This part closes the front of a 12 mm air cylinder, guides its rod and carries three soft parts. We need 20,000 a year. Datum: its inner end, positive toward the outside.

- Housing: 12 mm bore, opening at 3.83 mm in a 20° cone to Ø13 at 5.2 mm. Front face at 7.9 mm.
- Retaining ring: inner face at 5.9 mm, inside diameter 10.2 mm while it is squeezed in.
- Rod: Ø5.98, sliding 5.3 mm at up to 500 mm/s.
- Rod seal: stock U-cup 6 × 9 × 2 mm, lips inward.
- O-ring 10 × 1 mm against the 12 mm bore. An airway opens up to 0.1 mm.
- Bumper: stands 0.8 mm proud, Ø9.6 neck, then a Ø10.4 flange 0.7 mm thick that starts 0.7 mm deep. It must be backed and kept off the seal's lips.

The outward blow peaks at 340 N; air is at 10 bar. An outside guide takes side loads. Greased once, for life.

One turned piece in 6061-T6 can be bearing, seal carrier and end stop. Hard anodising makes the rod's bore hard enough to run without a bush. I ream it to 6.03 mm, and the coating closes it to about 6.005 mm. The bearing is 3.2 mm long, which suits a guided load only.

The 11.92 mm spigot enters the bore, and a matching 20° cone seats it. The 12.9 mm flange ends at the ring. An 8 mm nose passes through the ring with 1.1 mm to spare.

Inside, the bumper snaps behind a 0.6 mm lip. Next comes a ledge, 8.2 mm across, which backs the bumper and keeps it off the seal; its chamfer lets the seal be pushed past. The seal's pocket is 9 × 2.3 mm.

The O-ring groove, 10.5 mm across, squeezes the 1 mm cord into 0.75 mm. The tube between groove and pocket is the smallest section under the blow: 340 N / 23 mm² = 15 MPa.

CAD program (CadQuery, mm):

```python
"""Collar."""

from math import radians, tan
import cadquery as cq

BORE = 12
STROKE = 5  # +1.0 / 0
TRAVEL = STROKE + 0.3  # so that bumpers and seats at their limits still give the stroke
ROD = 6
EDGE = 0.15  # broken edges
LEAD_IN = 0.3  # chamfers where one piece enters another
COAT_ROOM = 0.03  # on a diameter, which hard anodising changes by 0.025
LENGTH = 22
REAR_WALL = 2.5
MOUTH_D, MOUTH_DEPTH = 13, 2.7
CONE_ANGLE = 20  # from mouth to bore without a step: it leads the seals in and seats the collar
RING_LIP = 0.9  # DIN 472 edge margin
RING_GROOVE_W = 1.1
SEAT_LIP, SEAT_GROOVE_W, SEAT_UNDERCUT = 0.6, 0.8, 0.4
SEAT_DEPTH = SEAT_LIP + SEAT_GROOVE_W
FRONT_SEAT_D = 9.7
FRONT_BUMPER_PROUD = 0.8
REAR_BUMPER_PROUD = 0.7
PISTON_LENGTH = 4.8
COLLAR_D, FLANGE_D = BORE - 0.08, MOUTH_D - 0.1
BEARING_D = ROD + COAT_ROOM  # as reamed; 6 H8 once it is anodised
NOSE_D, NOSE_SETBACK = 8, 0.2
SEAL_POCKET_D, SEAL_POCKET_LENGTH = 9, 2.3  # half-open pocket for a stock 6 x 9 x 2 pneumatic U-cup
LEDGE_W, LEDGE_BORE = 0.5, 8.2  # the seal snaps in over this chamfered ledge, which keeps the struck bumper off its lips
GASKET_GROOVE_D, GASKET_GROOVE_W, GASKET_AT = 10.5, 1.4, 2.8
PISTON_AT = REAR_WALL + REAR_BUMPER_PROUD
FRONT_BUMPER_AT = PISTON_AT + PISTON_LENGTH + TRAVEL
COLLAR_AT = FRONT_BUMPER_AT + FRONT_BUMPER_PROUD
CONE_RUN = 0.5 / tan(radians(CONE_ANGLE))  # length for each millimetre of diameter
CONE_TO = LENGTH - MOUTH_DEPTH
CONE_FROM = CONE_TO - (MOUTH_D - BORE) * CONE_RUN
RING_AT = LENGTH - RING_LIP - RING_GROOVE_W
COLLAR_CONE = [(d, CONE_FROM - COLLAR_AT + (d - BORE) * CONE_RUN) for d in (COLLAR_D, FLANGE_D)]
FLANGE_TO = RING_AT - COLLAR_AT
COLLAR_LENGTH = LENGTH - NOSE_SETBACK - COLLAR_AT
POCKET_FLOOR = SEAT_DEPTH + LEDGE_W + SEAL_POCKET_LENGTH


def revolved(*corners):
    """A closed outline of (diameter, z) corners, revolved about z."""
    section = cq.Workplane("XZ").polyline([(d / 2, z) for d, z in corners]).close()
    return section.revolve(360, (0, 0, 0), (0, 1, 0))


def groove(inner_d, outer_d, start, width):
    """A square groove or a plain bore."""
    return revolved((inner_d, start), (outer_d, start), (outer_d, start + width), (inner_d, start + width))


def bumper_seat(d):
    """A recess with a lip and an undercut, open at z = 0."""
    undercut_d = d + 2 * SEAT_UNDERCUT
    return revolved((0, 0), (d + 2 * LEAD_IN, 0), (d, LEAD_IN), (d, SEAT_LIP),
                    (undercut_d, SEAT_LIP), (undercut_d, SEAT_DEPTH), (0, SEAT_DEPTH))


# spigot, seating cone, flange and nose round the rod's bearing
collar = revolved((BEARING_D, 0), (COLLAR_D - 2 * LEAD_IN, 0), (COLLAR_D, LEAD_IN), *COLLAR_CONE,
                  (FLANGE_D, FLANGE_TO), (NOSE_D, FLANGE_TO),
                  (NOSE_D, COLLAR_LENGTH - LEAD_IN), (NOSE_D - 2 * LEAD_IN, COLLAR_LENGTH),
                  (BEARING_D + 2 * EDGE, COLLAR_LENGTH), (BEARING_D, COLLAR_LENGTH - EDGE))

# the rod seal's lead-in, ledge and pocket; bumper seat and gasket groove
seal_ledge = revolved((0, SEAT_DEPTH), (LEDGE_BORE + 2 * LEAD_IN, SEAT_DEPTH), (LEDGE_BORE, SEAT_DEPTH + LEAD_IN),
                      (LEDGE_BORE, POCKET_FLOOR), (BEARING_D + 2 * EDGE, POCKET_FLOOR),
                      (BEARING_D, POCKET_FLOOR + EDGE), (0, POCKET_FLOOR + EDGE))
collar = (
    collar
    .cut(seal_ledge)
    .cut(groove(0, SEAL_POCKET_D, SEAT_DEPTH + LEDGE_W, SEAL_POCKET_LENGTH))
    .cut(bumper_seat(FRONT_SEAT_D))
    .cut(groove(GASKET_GROOVE_D, BORE, GASKET_AT - GASKET_GROOVE_W / 2, GASKET_GROOVE_W))
)

result = collar
```
